One side of a small yoke has to hold the servo that tilts a camera platform. Coordinates are from the tilt axis, x rearward and y up, in mm.
- Servo: case 39.8 × 19.8, lying at 45° with its motor end low in front. Its 2.5 mm ears rest on the inner face, with holes at (6.5, 13.5), (13.5, 6.5), (−20.6, −27.7) and (−27.7, −20.6). Each ear has a 1.6 mm rib beside the case. The servo must shift 0.3 each way for alignment.
- A turning disc runs 9.8 outside the inner face.
- Floor tabs, 12.7 × 6.35, at (±15.65, −36.1); its edge takes a screw at (0, −36.1).
- A tie rod takes a 6-32 screw at (7, −15.5).
- The platform's underside swings 22.25 from the axis, 63° forward to 98° back. The platform is 52 from front to rear, centred on the axis.
- Loads: 0.63 N m, and 50 N pushing the servo off the plate.
- 500 yearly.

A flat plate does this job, routed from 6.35 mm ABS. The servo's head passes through a 41 × 20.5 mm window, which leaves 0.6 mm lengthwise and 0.35 mm sideways for lining it up. Notches at the window's ends clear the ear ribs.

Four 2.3 mm pilots take tapping screws straight into the plastic. Of the 50 N push, each of the upper two takes 18 N.

The servo needs a slanted arm, 25.4 mm wide, which leaves 2.45 mm beside the window. The plate's back follows a line 20.5 mm from the axis and its head stays within that, so the platform passes them with 1.75 mm to spare, more than twice the servo's shift. The arm's upper edge is the tight place: at 63° forward the platform's front edge comes within 0.43 mm of it, or 0.13 mm with the servo shifted 0.3 mm sideways. At 64° it would strike, so the servo's controller must stop the tilt at 63°.

The foot is 49.5 mm wide. Its slots have 0.15 mm of play around each tab, corner reliefs for the round cutter, and a lead-in on the inner face. A window with a cut-off tip removes material below the servo.

The model, in FreeCAD:

```python
"""Servo upright. The tilt axis is the origin; the outer face lies on z = 0 and the inner face on z = SHEET."""

import FreeCAD as App
import Part
from FreeCAD import Vector
from math import cos, radians, sin, tan

TILT_BACK = 98
SHEET = 6.35  # 6.03 to 6.67 as delivered; the slots follow this size, so set it to each delivery
TAB_L = 12.7
TAB_PLAY = 0.15  # each side of a tab in its slot
LEAD_IN = 0.4  # chamfer round the slots' mouths
SLOT_MOUTH_R = 1  # corner of a slot's lead-in
RELIEF_D = 1.6  # lets a square tab into a routed corner
RELIEF_IN = 0.5  # the relief's centre from both walls
INSIDE_R = 1.7  # routed inside corners
NO6_CLEAR = 3.9
NO4_CLEAR = 3.3
NO4_PILOT = 2.3
CASE_MID = 10  # the case's middle from the output axis
EAR_PITCH_L = 48.3
EAR_PITCH_W = 10
FLOOR_W = 44
AXIS_UP = 39.3  # tilt axis above the floor's underside
FOOT_W, FOOT_UNDER, FOOT_R = 49.5, 3.175, 3.2
HEEL_OVER, HEEL_R = 2, 2
BACK_OFF, CROWN_R, BROW_R = 20.5, 18, 8  # back and head stay this near the tilt axis: the platform clears them by twice the servo's play
SLANT = 45  # of the tilt servo
ARM_L, ARM_W, ARM_R = 58.4, 25.4, 4.5
WINDOW_L, WINDOW_W, WINDOW_R = 41, 20.5, 0.9  # takes any standard servo, with room to line it up with the bearing on the yoke's other side
NOTCH_W, NOTCH_L = 2.9, 5.7
TRIANGLE_OVER, TRIANGLE_OFF = 3.5, 16  # from the floor's top, and from the arm's middle
TRIANGLE_BACK, TRIANGLE_TOP = 8, -21.5  # from the tilt axis; its tip is cut off under the tie standoff
TIE_AT = (7, -15.5)  # from the tilt axis; close under the servo, so that a camera screw's head passes outside it
SLOT_L, SLOT_W = TAB_L + 2 * TAB_PLAY, SHEET + 2 * TAB_PLAY
FLOOR_MID = SHEET / 2 - AXIS_UP  # in an upright, from the tilt axis
SIDES = (-1, 1)
CORNERS = [(-1, -1), (1, -1), (1, 1), (-1, 1)]


def on_arm(along, across):
    """A place in an upright: along the servo toward its motor end, and square to that, upward."""
    c, s = cos(radians(SLANT)), sin(radians(SLANT))
    return (-along * c - across * s, -along * s + across * c)


def relief_centres(corners):
    """corners: each inside corner's x and y, and the signs of the way into the open."""
    return [(x + i * RELIEF_IN, y + j * RELIEF_IN) for x, y, i, j in corners]


def slot_corners(length, width):
    return [(i * length / 2, j * width / 2, -i, -j) for i, j in CORNERS]


EAR_HOLES = [(CASE_MID + i * EAR_PITCH_L / 2, j * EAR_PITCH_W / 2) for i, j in CORNERS]
UPRIGHT_SLOTS = [(i * (FLOOR_W - TAB_L) / 2, FLOOR_MID) for i in SIDES]
SERVO_PILOTS = [on_arm(*p) for p in EAR_HOLES]


def rounded_polygon(corners):
    """A wire on z = 0. corners: each corner's place and its radius."""
    points = [Vector(x, y, 0) for (x, y), radius in corners]
    arcs = []
    for i, (place, radius) in enumerate(corners):
        point = points[i]
        back = (points[i - 1] - point).normalize()
        ahead = (points[(i + 1) % len(points)] - point).normalize()
        half = back.getAngle(ahead) / 2
        setback = radius / tan(half)
        middle = (back + ahead).normalize() * (radius / sin(half) - radius)
        arcs.append((point + back * setback, point + middle, point + ahead * setback))
    edges = []
    for i, arc in enumerate(arcs):
        edges.append(Part.Arc(*arc).toShape())
        edges.append(Part.LineSegment(arc[2], arcs[(i + 1) % len(arcs)][0]).toShape())
    return Part.Wire(edges)


def rounded_rectangle(length, width, radius):
    return rounded_polygon([((i * length / 2, j * width / 2), radius) for i, j in CORNERS])


def through_sheet(wire):
    return Part.Face(wire).extrude(Vector(0, 0, SHEET))


def hole(place, diameter):
    return Part.makeCylinder(diameter / 2, SHEET, Vector(*place, 0))


def slot_cutter(length, width):
    """A tab's slot through the sheet, with corner reliefs, and a lead-in on the upper side."""
    slot = Part.makeBox(length, width, SHEET, Vector(-length / 2, -width / 2, 0))
    reliefs = [hole(p, RELIEF_D) for p in relief_centres(slot_corners(length, width))]
    throat = rounded_rectangle(length, width, SLOT_MOUTH_R - LEAD_IN)
    mouth = rounded_rectangle(length + 2 * LEAD_IN, width + 2 * LEAD_IN, SLOT_MOUTH_R)
    throat.translate(Vector(0, 0, SHEET - LEAD_IN))
    mouth.translate(Vector(0, 0, SHEET))
    lead_in = Part.makeLoft([throat, mouth], True, True)
    return slot.multiFuse(reliefs + [lead_in]).removeSplitter()


def upright_outline():
    """The tilt axis is the origin. The back leans in, so that the platform swings past it."""
    sole, heel = -AXIS_UP - FOOT_UNDER, SHEET + HEEL_OVER - AXIS_UP
    nose, brow = on_arm(CASE_MID + ARM_L / 2, ARM_W / 2), on_arm(CASE_MID - ARM_L / 2, ARM_W / 2)
    lean, end = radians(TILT_BACK - 90), ARM_L / 2 - CASE_MID
    crown = on_arm(-end, (end * cos(radians(SLANT) + lean) - BACK_OFF) / sin(radians(SLANT) + lean))
    chin = (-FOOT_W / 2, nose[1] - (-FOOT_W / 2 - nose[0]) / tan(radians(SLANT)))
    ankle = (crown[0] - (crown[1] - heel) * tan(lean), heel)
    toes = [(i * FOOT_W / 2, sole) for i in SIDES]
    return rounded_polygon([
        (toes[0], FOOT_R),
        (toes[1], FOOT_R),
        ((FOOT_W / 2, heel), HEEL_R),
        (ankle, INSIDE_R),
        (crown, CROWN_R),
        (brow, BROW_R),
        (nose, ARM_R),
        (chin, FOOT_R),
    ])


def triangle_window():
    low = SHEET + TRIANGLE_OVER - AXIS_UP
    drop, slope = TRIANGLE_OFF / cos(radians(SLANT)), tan(radians(SLANT))
    points = [((low + drop) / slope, low), (TRIANGLE_BACK, low), (TRIANGLE_BACK, TRIANGLE_TOP), ((TRIANGLE_TOP + drop) / slope, TRIANGLE_TOP)]
    return rounded_polygon([(p, INSIDE_R) for p in points])


def servo_window():
    """The cutter for the servo's case, with a notch at each end."""
    case = through_sheet(rounded_rectangle(WINDOW_L, WINDOW_W, WINDOW_R))
    notches = through_sheet(rounded_rectangle(WINDOW_L + 2 * NOTCH_L, NOTCH_W, WINDOW_R))
    window = case.fuse(notches).removeSplitter()
    window.Placement = App.Placement(Vector(*on_arm(CASE_MID, 0), 0), App.Rotation(Vector(0, 0, 1), SLANT))
    return window


def upright_blank():
    """What both sides of the yoke share. The floor's tabs enter from the inner face."""
    blank = through_sheet(upright_outline())
    blank = blank.cut(through_sheet(triangle_window()))
    for x, y in UPRIGHT_SLOTS:
        blank = blank.cut(slot_cutter(SLOT_L, SLOT_W).translated(Vector(x, y, 0)))
    blank = blank.cut(hole((0, FLOOR_MID), NO4_CLEAR))
    return blank.cut(hole(TIE_AT, NO6_CLEAR))


upright = upright_blank().cut(servo_window())
for place in SERVO_PILOTS:
    upright = upright.cut(hole(place, NO4_PILOT))

result = upright.removeSplitter()
Part.show(result)
```
